A satellite antenna and its round ground plate sit on top of a mast on an inspection crawler. This piece joins them to the mast.

Datum: the mast's top end and axis.

- Mast: 20 × 20 mm slotted bar, with a 5.5 mm cross hole 14 mm below its end.
- Ground plate: aluminium, 120 mm in diameter, 2 mm thick, level, with its underside 15 to 20 mm above the datum.
- Antenna: two M4 holes 68 mm apart, centred on the axis. Its screws pass through the plate and need nuts that a spanner can reach from below.
- Antenna and plate weigh 0.2 kg together.
- Crews will lean on the plate's edge: 50 N downward, in any direction from the axis.
- Outdoors, often soaked, sometimes submerged.
- 40 a year.

The holder is a cap over the mast with a broad top. A square socket, 20.4 mm inside and 24 mm deep, slips over the bar with 0.2 mm a side. An M5 bolt through the existing cross hole holds it. The walls are 3.8 mm thick.

Above the socket the body flares to 44 mm to support the plate, whose underside comes 18.5 mm above the mast's end. Two ears, 80 mm over both and 14 mm wide, carry the M4 holes. They are only 4 mm thick, so the nuts stay open to a spanner from below.

The worst push is at right angles to the ears. The plate then tips over the edge of the flare: 50 N × 38 mm / 22 mm = 86 N, or 43 N a screw. That bends each ear's root at about 15 MPa, and PA12 stands around 45.

The flare, ears and socket suit powder printing, which needs no mould for 40 a year.

CAD program (build123d, mm):

```python
"""Disc holder. A cap on the mast that flares out under the disc; z = 0 is its top."""

from math import acos, sin, tan
from build123d import *

Y = Vector(0, 1, 0)
ON_BASE = (Align.CENTER, Align.CENTER, Align.MIN)
CUT = Mode.SUBTRACT
CLEAR = {2.5: 2.9, 3: 3.4, 4: 4.5, 5: 5.5}
BAR = 20
MAST_TOP = 292
HOLDER_BOLT_Z = 278
DISC_Z = 310.5
PUCK_SCREWS = 68
HOLDER_W, HOLDER_FOOT, HOLDER_D, HOLDER_PLAY, HOLDER_EAR = 28, 268, 44, 0.4, (80, 14, 4)


def rod(d, start, way, length, mode=Mode.ADD):
    with Locations(Plane(start, z_dir=way)):
        Cylinder(d / 2, length, align=ON_BASE, mode=mode)


def hole(d, start, way, depth):
    rod(d, start, way, depth, CUT)


def corner(before, point, after):
    """A corner (x, y, radius) as the start, middle and end of its arc."""
    tip = Vector(*point[:2])
    if len(point) < 3:
        return [tip]
    a, b = (Vector(*before[:2]) - tip).normalized(), (Vector(*after[:2]) - tip).normalized()
    half = acos(a.dot(b)) / 2
    return [tip + a * point[2] / tan(half), tip + (a + b).normalized() * point[2] * (1 / sin(half) - 1), tip + b * point[2] / tan(half)]


def outline(points, plane=Plane.XY):
    """A face inside a closed outline; a third number rounds that corner."""
    corners = [corner(points[k - 1], p, points[(k + 1) % len(points)]) for k, p in enumerate(points)]
    with BuildLine(mode=Mode.PRIVATE) as line:
        for last, this in zip(corners[-1:] + corners, corners):
            Line(last[-1], this[0])
            if len(this) > 1:
                ThreePointArc(*this)
    face = Face(line.wire())
    return plane * (face if face.normal_at().Z > 0 else -face)


def turned(profile, mode=Mode.ADD):
    """Revolves a half section of (diameter, z) about Z."""
    revolve(outline([(p[0] / 2, *p[1:]) for p in profile], Plane.XZ), Axis.Z, mode=mode)


def slab(length, width, radius, z, at=(0, 0), mode=Mode.ADD, plane=Plane.XY):
    """A rounded rectangle, extruded between two heights over its plane."""
    with BuildSketch(plane.offset(min(z))) as sketch:
        with Locations(at):
            RectangleRounded(length, width, radius)
    extrude(sketch.sketch, abs(z[1] - z[0]), mode=mode)


foot, (ear_l, ear_w, ear_t) = HOLDER_FOOT - DISC_Z, HOLDER_EAR
with BuildPart() as part:
    slab(HOLDER_W, HOLDER_W, 3, (foot, 0))
    turned([(0, 0), (HOLDER_D, 0), (HOLDER_D, -16), (HOLDER_W + 6, -23), (0, -23)])
    with BuildSketch():
        SlotOverall(ear_l, ear_w)
        with GridLocations(PUCK_SCREWS, 0, 2, 1):
            Circle(CLEAR[4] / 2, mode=CUT)
    extrude(amount=-ear_t)
    slab(BAR + HOLDER_PLAY, BAR + HOLDER_PLAY, 0.5, (foot, MAST_TOP - DISC_Z), mode=CUT)
    hole(CLEAR[5], (0, -HOLDER_W / 2, HOLDER_BOLT_Z - DISC_Z), Y, HOLDER_W)

result = part.part
```
